Two square posts, 40 mm wide, form a ladder-like end frame for a ceiling-hung rack, and this piece ties them together part of the way up. The posts' facing sides are 230 mm apart. Each is drilled for two M6 screws, one 20.5 mm above and one 20.5 mm below this piece's centre line; the screws reach 22 mm beyond the post's face. When an earthquake pushes the rack sideways, the joint at each end has to carry about 110 N·m in the plane of the ladder. The frame stands in a cleanroom and is wiped with alcohol, so it should have no open pockets. 800 are needed a year.

The joint has to resist bending, so the section is taller than it is wide: 55 x 40 mm, flush with the posts, with 3 mm walls. At 110 N·m it sees about 11 MPa.

The screws need long threads in line with the piece. An extrusion in 6063-T6 gives them for nothing: two 5 mm ports in 11 mm bosses, joined to the short walls and running the whole length. After sawing to 230 mm, each port is tapped M6, 24 mm deep, at both ends.

When the joint bends, one edge bears on the post and the far screw pulls over a lever of about 48 mm. That is 2.3 kN, against a proof load of about 9 kN for an A2-70 M6 screw.

The outside is smooth, the posts close the ends, and anodising finishes it.

The part in CadQuery (millimetres):

```python
"""Rung, drawn standing on one end: z runs along it from post to post, and x points up in the frame."""

import cadquery as cq

FRAME_T, EDGE_R = 40, 1           # thickness of an end frame, and the corners of its sections
PORT_D, PORT_BOSS, PORT_TAP, VOID_R = 5, 11, 24, 1.5   # extruded screw ports, tapped M6
SHELF_W = 310
WALL = 3
RUNG_L = SHELF_W - 2 * FRAME_T
RUNG_H = 55
RUNG_PORT = 20.5


def ported_section(length, port, height):
    """A smooth hollow section with a screw port at two opposite walls."""
    bosses = (
        cq.Workplane("XY")
        .polarArray(port, 0, 360, 2)
        .circle(PORT_BOSS / 2)
        .extrude(height)
    )
    void = (
        cq.Workplane("XY")
        .rect(length - 2 * WALL, FRAME_T - 2 * WALL)
        .extrude(height)
        .cut(bosses)
        .edges("|Z and (<X or >X)")
        .fillet(VOID_R)
    )
    ports = (
        cq.Workplane("XY")
        .pushPoints([(-port, 0), (port, 0)])
        .circle(PORT_D / 2)
        .extrude(height)
    )
    return (
        cq.Workplane("XY")
        .rect(length, FRAME_T)
        .extrude(height)
        .edges("|Z")
        .fillet(EDGE_R)
        .cut(void)
        .cut(ports)
    )


rung = ported_section(RUNG_H, RUNG_PORT, RUNG_L)
for end in ("<Z", ">Z"):
    rung = (
        rung.faces(end)
        .workplane(origin=(0, 0, 0))
        .pushPoints([(-RUNG_PORT, 0), (RUNG_PORT, 0)])
        .hole(6, PORT_TAP)
    )

result = rung
```
